A pod of wafers stands on a port and must be held down by its foot flange. We need the finger that swings over that flange, 600 a year. Measured from the port's face, the flange's top lies anywhere from 17.6 to 19 mm up, and its edge is 11.5 mm from the axis of an upright 6 mm shaft. The shaft ends at 25 mm and has a 2 mm cross hole at 21 mm. Parked, the finger lies parallel to the flange's edge, clear of it; it then turns 90° anticlockwise, seen from above, to point over the flange. Its recess leaves 22 mm from the axis on the parked side and 9 mm on the other side and behind. The drive gives 0.06 N m. The pod may be pulled up with 60 N. Cleanroom air, so no shedding finish.

The flange varies by 1.4 mm in height, so a flat finger would either strike it or leave it loose. I slope the underside by 12°, rising towards the tip's leading side: the finger slides over the flange and then wedges it down. The slope runs at 45° across the finger, so along its path it rises by tan 12° × cos 45° = 0.15. Friction above 0.15 keeps a pulled flange from turning it back; that needs a test with real pods.

The finger reaches 19 mm from the axis, at the full 90° 7.5 mm over the flange, and parks inside the 22 mm recess. Only the lowest flange lets it turn so far: one 19 mm high stops it at about 41°, with the tip just 2.4 mm over the edge, so the test must include such a pod. The hub is 14 mm across, which leaves 4 mm of wall round the shaft and 2 mm to the recess. At the root, 60 N at 12 mm bends a section of 8 × 6.9 mm with about 11 MPa.

It is milled from 6061 in a height of 8 mm, cross-drilled for a 2 mm pin, tumbled and anodised.

The model, in build123d:

```python
"""Clamp finger, as parked: it points to -X, and the flange lies toward -Y. Z = 0 is 17 mm above the port's face."""

from functools import cache
from build123d import *

FRONT = (0, -1, 0)
CLAMP_SHAFT = 6
FINGER_Z, FINGER_HUB, FINGER_REACH, FINGER_W = (17, 25), 14, 19, 8
FINGER_RAMP, FINGER_RAMP_START, FINGER_RAMP_WAY = 12, 2.5, 225  # rises toward the tip's leading side, and wedges a flange 17.6 to 19 high
FINGER_PIN = (2, 12)


def facing(way, points):
    """A place at each point, its z axis pointing that way, out of the work."""
    return [Location(Plane(point, z_dir=way)) for point in points]


def upright(y, points, way=FRONT):
    return facing(way, [(x, y, z) for x, z in points])


def drill(places, d, depth):
    with Locations(*places):
        Cylinder(d / 2, depth, align=(Align.CENTER, Align.CENTER, Align.MAX), mode=Mode.SUBTRACT)


FINGER_PIN_HOLE = upright(-FINGER_HUB / 2, [(0, (FINGER_Z[1] - FINGER_Z[0]) / 2)])


@cache
def make_clamp_finger():
    height = FINGER_Z[1] - FINGER_Z[0]
    with BuildPart() as finger:
        with BuildSketch() as plan:
            Circle(FINGER_HUB / 2)
            with Locations((-FINGER_REACH / 2, 0)):
                SlotOverall(FINGER_REACH, FINGER_W)
            fillet([corner for corner in plan.vertices() if -FINGER_HUB / 2 < corner.X < 0], 3.5)
        extrude(amount=height)
        split(bisect_by=Plane(Rot(0, 0, FINGER_RAMP_WAY) * Pos(FINGER_RAMP_START, 0, 0) * Rot(0, -FINGER_RAMP, 0)), keep=Keep.TOP)
        drill([Pos(0, 0, height)], CLAMP_SHAFT, height)
        drill(FINGER_PIN_HOLE, FINGER_PIN[0], FINGER_HUB)
    return finger.part


result = make_clamp_finger()
```
